A cleaning robot's 9 kg battery has to stay down when the van that carries it hits a pothole, at 2 g, and must come out for replacement. Heights count from the top of the steel base plate: the sharp-edged battery is 250 mm across and 108 mm along, its top is at 152.8 mm once it has squeezed its foam pads as intended, and a shelf passes over it at 157 mm. At each end a 2 mm holder lies on the plate, and M4 threads below it sit 141 mm from the middle, 9 mm to either side of the battery's centreline. Humid indoor air; 1,500 a year.

There are 4.2 mm between battery and shelf, enough for sheet but not for a bar with clamps. I use one strip of 2 mm DC01, 36 mm wide, laser-cut, bent four times and zinc-plated. Its top ends 2.2 mm below the shelf.

The length of the legs sets the pads' squeeze: with the feet screwed down on the holders, the underside of the top is exactly at 152.8 mm, so nobody has to judge a tension.

The legs stand 2.5 mm clear of the battery. The inner bend radius is 2 mm, so the battery's sharp edges meet flat sheet and not the curve. Sideways the battery can shift 0.5 mm before its upper edge meets the curve of a bend.

A shock of 177 N puts 88 N into each leg. The foot bends over 12.5 mm, and at the screws its two 4.5 mm holes leave 27 of its 36 mm: 88 × 12.5 / (27 × 2²/6) = 61 MPa, 44% of the steel's yield of 140 MPa. The squeezed pads load the legs as well. The foot can take another 113 N per leg before it yields, so the pads' foam must push the strap up with less than 226 N.

The part in CadQuery (millimetres):

```python
"""Battery strap. z counts from the floor, so the top of the base plate is z = 126; x runs along the battery, whose middle is x = -170, and y across it."""

import cadquery as cq

BASE_Z, BASE_T = 121, 5
BASE_TOP = BASE_Z + BASE_T
SHELF_T = 2
BATTERY = (-224, -116, 125, 150)
PAD_T = 2.8
STRAP_W = 36
STRAP_Y = 141
STRAP_PITCH = 18
BATTERY_X = sum(BATTERY[:2]) / 2

t = SHELF_T
y, foot, top = BATTERY[2] + 0.5 + 1.5 * t, BASE_TOP + 1.5 * t, BASE_TOP + PAD_T + BATTERY[3] + t / 2

# Half of the sheet's outline (y, z), from the inside of the top round the foot to the outside
half = [
    (y - t / 2, top - t / 2),
    (y - t / 2, foot - t / 2),
    (y + 21, foot - t / 2),
    (y + 21, foot + t / 2),
    (y + t / 2, foot + t / 2),
    (y + t / 2, top + t / 2),
]

strap = (
    cq.Workplane("YZ", origin=(BATTERY_X - STRAP_W / 2, 0, 0))
    .polyline(half + [(-u, v) for u, v in reversed(half)])
    .close()
    .extrude(STRAP_W)
)

# Bends: inner radius t, outer radius 2 t
strap = strap.edges("|X").edges("(<<Z[-2] or >>Z[-2]) and (not (<Y or >Y))").fillet(t)
strap = strap.edges("|X").edges("(<Z or >Z) and (not (<Y or >Y))").fillet(2 * t)

# Screw holes in the feet
screws = (
    cq.Workplane("XY", origin=(BATTERY_X, 0, foot - t))
    .rarray(STRAP_PITCH, 2 * STRAP_Y, 2, 2)
    .circle(4.5 / 2)
    .extrude(2 * t)
)

result = strap.cut(screws)
```
